A robot's body cover is welded from a nose, a tail, a top frame and two sides. Design the left side, 30 a year. Outer faces are given from the robot's middle (x to the left, y to the rear) and the ground (z).

- Top frame: its edge is at x 202, z 502, from y -305 to 402.
- Nose and tail bring upright corner faces at 45 degrees, which start at x 328, y ±329. The nose slopes back at 45 degrees from y -431, z 376. The tail stands upright at y 431 up to z 478, and slopes in from there to the top frame at y 402.
- Tyres: 330 mm in diameter, centred at y ±212.7, z 165. Tensioning the drive chains moves them up to 6.5 mm further from the robot's middle. They reach out to x 329, with rubber whiskers to 337, so they stand in the side's own plane.
- Three lamps, each with two M3 screws 99 mm apart along y and a lead through the middle (8 mm), centred at x 219, z 485 and y -225, 49 and 323, facing outward and up.
- Rain, knocks, and hands along the lower edge.
- Low mass.

An upright wall at x 328 and a 45 degree shoulder up to the top frame meet at z 376, level with the nose's own crease. I fold both from one 3.2 mm sheet, so that this long edge needs no weld. 5052 aluminium bends to a 4 mm inside radius without cracking and welds well to its neighbours; the finished shell is painted.

The tyres stand in the wall's plane, so it needs arches. They have a radius of 182 mm and are centred 7 mm below the axles, which leaves 10 mm above the tyre and about 14 mm at the tongue's lower corners. With the chains taken up fully, about 7 mm remain at the arches' outer ends. Between them a tongue reaches down to z 227.

The ends are cut to the neighbours' planes with a 0.05 mm root gap. The corners stay open grooves on the outside, which the weld beads fill. Exposed edges are broken 0.4 mm, while the weld roots stay square. Each lamp gets an 8 mm hole for its lead and two of 4.2 mm for pressed-in M3 nuts.

CAD program (CadQuery, mm):

```python
"""Left panel."""

import math
import cadquery as cq

SHEET = 3.2
BEND_R = 4
EDGE_BREAK = 0.4  # at 45 degrees, on the cut edges that a hand meets
CLINCH = {3: (4.2, 6.3, 1.5), 4: (5.4, 7.9, 2), 5: (6.4, 8.7, 2), 6: (8.7, 11, 4)}  # self-clinching nuts: hole, body, height
CHAIN_PITCH, CHAIN_LINKS, TEETH = 12.7, 98, 31
WHEELBASE = (CHAIN_LINKS - TEETH) / 2 * CHAIN_PITCH
SHELL_HALF, SHELL_END, FACET = 328, 431, 102
TONGUE_Z, CREASE_Z, SHELL_TOP = 227, 376, 502
TAIL_TOP_Z, TAIL_TOP_Y = CREASE_Z + FACET, 402
ARCH_R, ARCH_Z = 182, 158
SEAM = 0.05  # root gap of the welds; the shell's corners stay open grooves, which the beads fill
LID_Y = 49
LENGTH = 927
STROBE_SCREWS = 99
STROBE_PITCH = 274
STROBE_DOWN = 24
STROBE_HOLE = 8


def wall(point, out):
    """An outer face of the shell: x lies level, y points up the slope."""
    return cq.Plane(origin=point, xDir=cq.Vector(0, 0, 1).cross(cq.Vector(out)), normal=out)


RISE = SHELL_TOP - CREASE_Z
SHOULDER = wall((SHELL_HALF, 0, CREASE_Z), (1, 0, 1))
NEIGHBOURS = {
    "bonnet": wall((0, -SHELL_END, CREASE_Z), (0, -1, 1)),
    "tail": wall((0, SHELL_END, 0), (0, 1, 0)),
    "tail slope": wall((0, SHELL_END, TAIL_TOP_Z), (0, SHELL_TOP - TAIL_TOP_Z, SHELL_END - TAIL_TOP_Y)),
    "top": cq.Plane.XY(origin=(0, 0, SHELL_TOP)),
    "skirt": wall((SHELL_HALF, 0, 0), (1, 0, 0)),
    "front facet": wall((SHELL_HALF, FACET - SHELL_END, 0), (1, -1, 0)),
    "rear facet": wall((SHELL_HALF, SHELL_END - FACET, 0), (1, 1, 0)),
}

SLOPE_UP = RISE * math.sqrt(2) - STROBE_DOWN
SIDE_STROBES = [(LID_Y + k * STROBE_PITCH, SLOPE_UP) for k in (-1, 0, 1)]


def trimmed(corners, plane, depth):
    """What is left of a convex outline deeper than this behind a plane."""
    left, height = [], lambda p: (p - plane.origin).dot(plane.zDir) + depth
    for a, b in zip(corners, corners[1:] + corners[:1]):
        if height(a) < 0:
            left.append(a)
        if (height(a) < 0) != (height(b) < 0):
            left.append(a + (b - a) * (height(a) / (height(a) - height(b))))
    return left


def shoulder_outline(inside):
    """The inside of the shoulder: it stops at a weld's root gap, or where the bend to the skirt begins."""
    corners = [inside.toWorldCoords((a * LENGTH, b * LENGTH)) for a, b in ((-1, -1), (1, -1), (1, 1), (-1, 1))]
    for name, plane in NEIGHBOURS.items():
        short = BEND_R * (1 - plane.zDir.dot(inside.zDir)) if name == "skirt" else SEAM
        corners = trimmed(corners, plane, SHEET + short)
    return [(p.x, p.y) for p in map(inside.toLocalCoords, corners)]


# The shoulder, with its cut edges broken outside
inside = cq.Plane(SHOULDER.origin - SHOULDER.zDir * SHEET, SHOULDER.xDir, SHOULDER.zDir)
shoulder = (
    cq.Workplane(inside)
    .polyline(shoulder_outline(inside))
    .close()
    .extrude(SHEET)
    .faces(">(1, 0, 1)")
    .edges("not <Z")
    .chamfer(EDGE_BREAK)
)

# The bend between the two walls, as long as the edge that they share
depth = SHEET + BEND_R
bend_z = CREASE_Z - depth * math.tan(math.radians(22.5))
skirt_end = SHELL_END - FACET + SHEET - (SHEET + SEAM) * math.sqrt(2)
bend = (
    cq.Workplane("XY", origin=(SHELL_HALF - depth, 0, bend_z))
    .polyline([
        (BEND_R, -skirt_end),
        (depth - EDGE_BREAK, -skirt_end),
        (depth, -skirt_end + EDGE_BREAK),
        (depth, skirt_end - EDGE_BREAK),
        (depth - EDGE_BREAK, skirt_end),
        (BEND_R, skirt_end),
    ])
    .close()
    .revolve(45, (0, 0, 0), (0, -1, 0))
)

# The skirt: a tongue between two wheel arches
arch_y = WHEELBASE / 2
arch_end_z = ARCH_Z + math.sqrt(ARCH_R ** 2 - (skirt_end - arch_y) ** 2)
tongue_y = arch_y - math.sqrt(ARCH_R ** 2 - (TONGUE_Z - ARCH_Z) ** 2)
skirt = (
    cq.Workplane("YZ", origin=(SHELL_HALF - SHEET, 0, 0))
    .moveTo(-skirt_end, bend_z)
    .lineTo(skirt_end, bend_z)
    .lineTo(skirt_end, arch_end_z)
    .threePointArc((arch_y, ARCH_Z + ARCH_R), (tongue_y, TONGUE_Z))
    .lineTo(-tongue_y, TONGUE_Z)
    .threePointArc((-arch_y, ARCH_Z + ARCH_R), (-skirt_end, arch_end_z))
    .close()
    .extrude(SHEET)
)
# Its cut edges are broken all round outside, and inside along the shell's lower edge; the welds' roots stay square.
lower = skirt.faces("<X").edges("%CIRCLE or <Z")
skirt = skirt.faces(">X").edges("not >Z").add(lower).chamfer(EDGE_BREAK)

strobe_screws = [(x + dx, y) for x, y in SIDE_STROBES for dx in (-STROBE_SCREWS / 2, STROBE_SCREWS / 2)]
strobe_holes = (
    cq.Workplane(SHOULDER)
    .pushPoints(SIDE_STROBES)
    .circle(STROBE_HOLE / 2)
    .pushPoints(strobe_screws)
    .circle(CLINCH[3][0] / 2)
    .extrude(1.5 * SHEET, both=True)
)

result = shoulder.union(bend).union(skirt).cut(strobe_holes)
```
